Eight of these hold two small servos above the casting of a robot arm, four under each motor's plate, which makes 8,000 a year. The foot stands on a cast pad 13 mm across with an M6 thread 12 mm deep. The plate's underside must lie 53 mm above the pad. The plate is 3 mm thick and has slots 4.5 mm wide, so that the motor can slide to tension its belt; an M4 × 12 screw with a washer then clamps it from above. Belt pull and the arm's jerks put up to 100 N sideways on each set of four. On two posts of each set, the tip of an M3 tensioning screw also pushes against the side, 45 mm up. The inside of the arm is dry.

At 8,000 a year I want as little cutting as possible. Hexagon bar, 12.7 mm across flats, is sawn to length; only its ends are worked, and the flats take a spanner. Free-cutting steel suits the threads.

The body is 53 mm long. An M6 stud, 10 mm long, is turned on the lower end, with a 4.6 mm relief at its root so that the shoulder seats squarely. The upper end has an M4 thread 10 mm deep.

Each post takes 25 N at 53 mm, or 1.3 N m at the foot. Even if the stud's relief carried that alone it would see 139 MPa, and the tightened shoulder takes most of it.

The hexagon may stop at any angle when tightened. Its side then lies 6.3 to 7.3 mm from the axis, within easy reach of the tensioning screw. Chamfered corners keep the end faces within the 13 mm pad.

CAD program (build123d, mm):

```python
"""Post."""

from build123d import *

PITCH = {3: 0.5, 4: 0.7, 5: 0.8, 6: 1}
DRILL_PAST = 2  # drilled hole under a blind thread
POST_FLATS, POST_H, POST_STUD, POST_THREAD = 12.7, 53, 10, 10
DOWN = (Align.CENTER, Align.CENTER, Align.MAX)


def chamfered(profile):
    """The points of a half section; a third number on a corner is its chamfer."""
    points = []
    for before, corner, after in zip(profile[-1:] + profile, profile, profile[1:] + profile[:1]):
        here = Vector(*corner[:2])
        ends = [here + (Vector(*p[:2]) - here).normalized() * corner[2] for p in (before, after)] if len(corner) > 2 else [here]
        points += [(p.X, p.Y) for p in ends]
    return points


def half_section(profile):
    """A sketch of (radius, z) corners, to revolve about z."""
    with BuildSketch(Plane.XZ) as section:
        with BuildLine():
            Polyline(*chamfered(profile), close=True)
        make_face()
    return section.sketch


def bore(places, d, depth):
    with Locations(*places):
        Cylinder(d / 2, depth, align=DOWN, mode=Mode.SUBTRACT)


def tap(places, d, depth):
    """A blind thread with its drilled hole."""
    bore(places, d, depth)
    bore(places, d - PITCH[d], depth + DRILL_PAST)


POST_RELIEF, POST_CORNERS = (4.6, 2), 15  # diameter and width of the thread's relief; a circle just outside the hexagon
POST_PROFILE = [(0, -POST_STUD), (3, -POST_STUD, 0.7), (3, 0), (POST_CORNERS / 2, 0, 1.2), (POST_CORNERS / 2, POST_H, 1.2), (0, POST_H)]

with BuildPart() as post:
    revolve(half_section(POST_PROFILE), Axis.Z)
    revolve(half_section([(POST_RELIEF[0] / 2, 0), (POST_RELIEF[0] / 2, -POST_RELIEF[1]), (4, -POST_RELIEF[1]), (4, 0)]), Axis.Z, mode=Mode.SUBTRACT)
    tap([Pos(0, 0, POST_H)], 4, POST_THREAD)
    with BuildSketch():
        RegularPolygon(POST_FLATS / 2, 6, major_radius=False)
    extrude(amount=POST_H, both=True, mode=Mode.INTERSECT)

result = post.part
```
